- A ring of screw heads turns with a robot's upper arm beside the column. This part keeps hands and hanging hoses out of it, over the top and front of the shoulder.
- All sizes are from the shoulder axis and from the column's machined face, counted outward. Angles run from straight ahead, upward.
- Screw heads: out to radius 212 mm, from 58 to 74 mm out. They bear on a flange of radius 222 mm, which turns with them and runs on to 136 mm out.
- Column's rough wall: 4 mm behind the machined face.
- Supports: two round posts, 36 mm across, parallel to the axis. Their outer sides touch radius 254 mm at 18° and 116°. Each has one M5 thread facing outward, 33 mm out.
- A lug on the arm sweeps radius 274 mm from 140 mm out.
- Allow for someone leaning on it with 150 N.
- 400 a year, in a factory hall.

Two posts already stand on the right radius, so I span them with a curved strip that has a lip along its outer edge. It is laser-cut from 3 mm mild steel and rolled to an inside radius of 254 mm.

It is 92 mm wide, from 2 mm behind the machined face to 90 mm out. That leaves 2 mm to the rough wall, covers all 16 mm of the screw heads and 16 mm beyond them, and stays 50 mm short of the sweeping lug. It runs from 14° to 120°, 4° past the middle of each post, so there is metal round the two 5.5 mm holes. The holes lie 33 mm out, over the posts' threads, and the strip rests along each post, which stops it tilting on its single screw.

A plain strip, 70 mm wide, would not keep fingers out. It would end 6 mm short of the heads' outer end, and 32 mm would stay open between its edge and the flange's rim. Hence the greater width, and the inward lip along the outer edge: a flat 3 mm arc, welded on, down to radius 228 mm. That leaves 6 mm to the rim, too little for a finger. The posts reach in to radius 218 mm, so they have to end before the flange begins, 74 mm out; the lip starts 87 mm out and clears them.

For the leaning load I treat it as a straight beam across the 385 mm between posts: 150 × 385 / 4 over a section modulus of 715 mm³, lip included, gives 20 MPa, below the 235 MPa yield. The same beam sags less than 0.1 mm, so the lip stays off the turning flange.

The model, in build123d:

```python
"""Guard strip. Rolled about Z, the shoulder axis, which points outward from the column.
z = 0 is the edge next to the column, 2 mm behind its machined face.
GUARD_Y and GUARD_SCREW_Y count from the robot's middle plane: the machined face is at 38 there, and outward is less."""

import math
from build123d import *

GUARD_R, GUARD_SHEET, GUARD_Y, GUARD_ANGLES = 254, 3, (-52, 40), (14, 120)
GUARD_LIP_R = 228  # the lip's inner edge, 6 mm off the turning flange
GUARD_SCREW_Y = 5
CLEARANCE = {3: 3.4, 4: 4.5, 5: 5.5, 6: 6.6, 8: 9, 10: 11, 12: 13.5, 16: 17.5, 24: 25}


def polar(r, angle, u=0, v=0):
    return u + r * math.cos(math.radians(angle)), v + r * math.sin(math.radians(angle))


def rounded(corners, radius=0):
    """A closed outline through (u, v) or (u, v, radius), with its corners rounded."""
    spots, ends = [Vector(*c[:2]) for c in corners], []
    for k, c in enumerate(corners):
        here, r = spots[k], c[2] if len(c) > 2 else radius
        a, b = spots[k - 1] - here, spots[(k + 1) % len(spots)] - here
        half = math.radians(a.get_angle(b)) / 2
        reach = min(r / math.tan(half), 0.48 * a.length, 0.48 * b.length)
        crown = here + (a.normalized() + b.normalized()).normalized() * reach * (1 - math.sin(half)) / math.cos(half) if reach > 0.01 else None
        ends.append((here + a.normalized() * reach, crown, here + b.normalized() * reach) if crown is not None else (here, None, here))
    edges = []
    for k, (first, crown, last) in enumerate(ends):
        edges += [Edge.make_three_point_arc(first, crown, last)] if crown is not None else []
        edges.append(Edge.make_line(last, ends[(k + 1) % len(ends)][0]))
    return Wire(edges)


def turned(profile, on=Plane.XY, radius=0):
    """A solid of revolution about the plane's normal, from corners (radius, height)."""
    outline = rounded([(*c[:2], 0) if c[0] == 0 else c for c in profile], radius)
    return Solid.revolve(Face(Plane(on.origin, on.x_dir, -on.y_dir) * outline), 360, Axis(on.origin, on.z_dir))


def stud(on, d, height, draft=0, edge=0):
    """A round boss from the plane outward, d across at its top."""
    return turned([(0, 0), (d / 2 + height * math.tan(math.radians(draft)), 0), (d / 2, height, edge), (0, height)], on)


def slab(on, corners, height, radius=0):
    return Solid.extrude(Face(on * rounded(corners, radius)), on.z_dir * height)


def oblong(width, height, u=0, v=0):
    return [(u + a * width / 2, v + b * height / 2) for a, b in ((-1, -1), (1, -1), (1, 1), (-1, 1))]


def pierced(on, cutouts, thickness):
    """Holes (u, v, d) and windows (u, v, width, height) through a sheet."""
    for u, v, *size in cutouts:
        under = on.shift_origin(on.from_local_coords((u, v))).offset(-1)
        add(stud(under, size[0], thickness + 2) if len(size) == 1 else slab(under, oblong(*size), thickness + 2, 2), mode=Mode.SUBTRACT)


def clear(spots, d):
    """Clearance holes for screws of size d, as cutouts."""
    return [(u, v, CLEARANCE[d]) for u, v in spots]


GUARD_POST_ANGLES = (GUARD_ANGLES[0] + 4, GUARD_ANGLES[1] - 4)

with BuildPart() as strip:
    with BuildSketch(Plane.XZ.rotated((0, 0, GUARD_ANGLES[0]))):
        with Locations((GUARD_R, 0)):
            Rectangle(GUARD_SHEET, GUARD_Y[1] - GUARD_Y[0], align=Align.MIN)
        with Locations((GUARD_LIP_R, GUARD_Y[1] - GUARD_Y[0] - GUARD_SHEET)):  # the lip, welded on along the outer edge
            Rectangle(GUARD_R + GUARD_SHEET - GUARD_LIP_R, GUARD_SHEET, align=Align.MIN)
    revolve(axis=Axis.Z, revolution_arc=GUARD_ANGLES[1] - GUARD_ANGLES[0])
    for a in GUARD_POST_ANGLES:
        pierced(Plane((*polar(GUARD_R, a), GUARD_Y[1] - GUARD_SCREW_Y), (0, 0, 1), polar(1, a)), clear([(0, 0)], 5), GUARD_SHEET)

result = strip.part
```
